This is the lower body of a 460 kg tracked farm robot; we need 20 a year. Measure x from the centreline, y rearward and z up from the ground.

End walls are welded in at y −650 and 840. Cross walls at y −250 and 330 make three bays, and each must drain. Track frames bolt to the outside at x ±300: four M12, 40 (y) × 112 (z), centred on y −250 and 330, z 280. Each group of four brings up to 310 N m about the y axis. Gear reducers sit inside: spigot 80, four M8 at 45° on a 95 circle, at y −490, z 365. The deck frame rests at z 535 on M6 bolts at x ±322, y −590, −120, 480 and 790. The battery needs 300 mm of height; its M6 studs are at x ±157, y −90 and 170. Electrics mounts take M6 at x ±153, y −595, −325, 400 and 780. Stay 150 mm off the ground.

Floor, two walls and two deck seats are all flat and run the full length, so one folded sheet makes them: a channel 1,490 long with four bends. At 20 a year that is laser and brake work, without tooling.

The sheet is 2.5 mm S355, which welds to the end and cross walls. A bolt group's 310 N m over 112 mm puts 1.4 kN on each bolt. A thin wall takes that only beside something stiff. The cross walls stand between the bolts, and I set the floor's underside at z 200, 24 mm below the lower pair. That leaves 332 mm above the floor for the battery.

The top edges turn outward by 40 mm to z 535, so the deck bolts at x ±322 land near the middle of the flanges and the inside stays open. Bolt holes have clearance; the reducer's spigot gets 80.4. Eight 8 mm drains sit at x ±275, near the ends of the bays. The long and end edges are broken 0.3 for hands.

The part in build123d (millimetres):

```python
"""Hull."""

import math
from collections import defaultdict
from build123d import *

HULL_HALF, HULL_T, HULL_FLANGE = 300, 2.5, 40
HULL_FRONT, HULL_REAR, HULL_LOW, HULL_TOP = -650, 840, 200, 535
WALL, FLOOR = HULL_HALF - HULL_T, HULL_LOW + HULL_T
BULKHEAD_YS = (-250, 330)
DECK_BOLTS = [(side * 322, y) for side in (-1, 1) for y in (-590, -120, 480, 790)]
HULL_DRAINS = [(side * 275, y) for side in (-1, 1) for y in (-625, -225, 305, 815)]  # in each bay
BATTERY_Y = 40
HATCH_YS = {"Front hatch": -460, "Battery hatch": BATTERY_Y, "Rear hatch": 590}
SPROCKET_Y = -490
SPROCKET_Z = 365
OUTRIGGER_Z = 280
FLANGE_BOLTS = (40, 112)  # close beside the bulkhead and above the floor, which stiffen the hull's wall
WORM_PCD = 95
STRAP_YS = (BATTERY_Y - 130, BATTERY_Y + 130)
STRAP_STUD_X = 157
PANEL_WIDE = 326
PANELS = {"Electronics plate": ("Rear hatch", 400), "Traction plate": ("Front hatch", 290)}  # each lifts out through its hatch; its length
CLEAR = {2: 2.4, 3: 3.4, 4: 4.5, 5: 5.5, 6: 6.6, 8: 9, 10: 11, 12: 13.5}
EDGE_BREAK = 0.3  # on the cut edges of sheet that a hand meets
DOWN = (Align.CENTER, Align.CENTER, Align.MAX)
SIDES = (-1, 1)
X, Y, Z = Vector(1, 0, 0), Vector(0, 1, 0), Vector(0, 0, 1)


def at(point, axis=Z, across=None):
    """A place whose own z points along axis, and whose own x points across."""
    return Location(Plane(origin=point, x_dir=across, z_dir=axis))


def polar(radius, angle):
    return radius * math.cos(math.radians(angle)), radius * math.sin(math.radians(angle))


def corners(wide, high):
    return [(u * wide / 2, v * high / 2) for u, v in ((1, 1), (-1, 1), (-1, -1), (1, -1))]


def outline(points, plane=Plane.XY):
    """A closed outline. A third number rounds that corner or, if it is negative, chamfers it."""
    area = sum(a[0] * b[1] - a[1] * b[0] for a, b in zip(points, [*points[1:], points[0]]))
    with BuildSketch() as sketch:
        Polygon(*[p[:2] for p in points[:: 1 if area > 0 else -1]], align=None)
        for u, v, size in (p for p in points if len(p) > 2 and p[2]):
            (fillet if size > 0 else chamfer)(sketch.vertices().sort_by_distance((u, v, 0))[0], abs(size))
    return plane * sketch.sketch


def shifted(points, by):
    """An open line moved to its left."""
    lefts = [Vector(a[1] - b[1], b[0] - a[0]).normalized() for a, b in zip(points, points[1:])]
    pairs = zip([lefts[0], *lefts], [*lefts, lefts[-1]])
    return [tuple(Vector(*p) + (a + b) * (by / (1 + a.dot(b))))[:2] for p, (a, b) in zip(points, pairs)]


def folded(points, thickness, plane):
    """The section of a bent sheet that lies to the left of the points; inside radius one thickness."""
    turns = [(b[0] - a[0]) * (c[1] - b[1]) - (b[1] - a[1]) * (c[0] - b[0]) for a, b, c in zip(points, points[1:], points[2:])]
    outer = [0, *[thickness * (2 if turn > 0 else 1) for turn in turns], 0]
    inner = [0, *[thickness * (1 if turn > 0 else 2) for turn in turns], 0]
    right = [(*p, r) for p, r in zip(points, outer)]
    left = [(*p, r) for p, r in zip(shifted(points, thickness), inner)]
    return outline(right + left[::-1], plane)


def drill(places, d, depth):
    if places:
        with Locations(*places):
            Cylinder(d / 2, depth, align=DOWN, mode=Mode.SUBTRACT)


def break_edges(sheet, thickness, size, welded=lambda edge: False):
    """Chamfers the cut outline of a folded sheet on both faces, but for the edges named as welded."""
    faces = defaultdict(list)
    for face in sheet.faces():
        for edge in face.outer_wire().edges():
            faces[edge].append(face.normal_at(edge @ 0.5))
    square = [edge for edge, normals in faces.items() if len(normals) == 2 and abs(normals[0].dot(normals[1])) < 0.1]
    if size:
        chamfer([edge for edge in square if abs(edge.length - thickness) > 0.01 and not welded(edge)], size)


def outrigger_bolts(side, x):
    return [at((side * x, y + u, OUTRIGGER_Z + v), -side * X) for y in BULKHEAD_YS for u, v in corners(*FLANGE_BOLTS)]


def reducer_bolts(side):
    return [at((side * HULL_HALF, SPROCKET_Y + u, SPROCKET_Z + v), side * X) for u, v in (polar(WORM_PCD / 2, 45 + 90 * k) for k in range(4))]


def strap_studs(z):
    return [Pos(side * STRAP_STUD_X, y, z) for y in STRAP_YS for side in SIDES]


def panel_y(name):
    return HATCH_YS[PANELS[name][0]]


def panel_mounts(name):
    return corners(PANEL_WIDE - 20, PANELS[name][1] - 20)


broken = EDGE_BREAK

half = [(HULL_HALF, HULL_LOW), (HULL_HALF, HULL_TOP - HULL_T), (HULL_HALF + HULL_FLANGE, HULL_TOP - HULL_T)]
with BuildPart() as hull:
    extrude(folded([*[(-x, z) for x, z in half[::-1]], *half], HULL_T, Plane.XZ.offset(-HULL_FRONT)), HULL_REAR - HULL_FRONT, dir=Y)
    break_edges(hull, HULL_T, broken)
    for side in SIDES:
        drill([at((side * HULL_HALF, SPROCKET_Y, SPROCKET_Z), side * X)], 80.4, HULL_T)  # the reducer's spigot
        drill(reducer_bolts(side), CLEAR[8], HULL_T)
        drill(outrigger_bolts(side, WALL), CLEAR[12], HULL_T)
    drill([(x, y, HULL_TOP) for x, y in DECK_BOLTS], 8, HULL_T)
    drill(strap_studs(FLOOR), 6, HULL_T)
    drill([(x, panel_y(name) + y, FLOOR) for name in PANELS for x, y in panel_mounts(name)], CLEAR[6], HULL_T)
    drill([(x, y, FLOOR) for x, y in HULL_DRAINS], 8, HULL_T)

result = hull.part
```
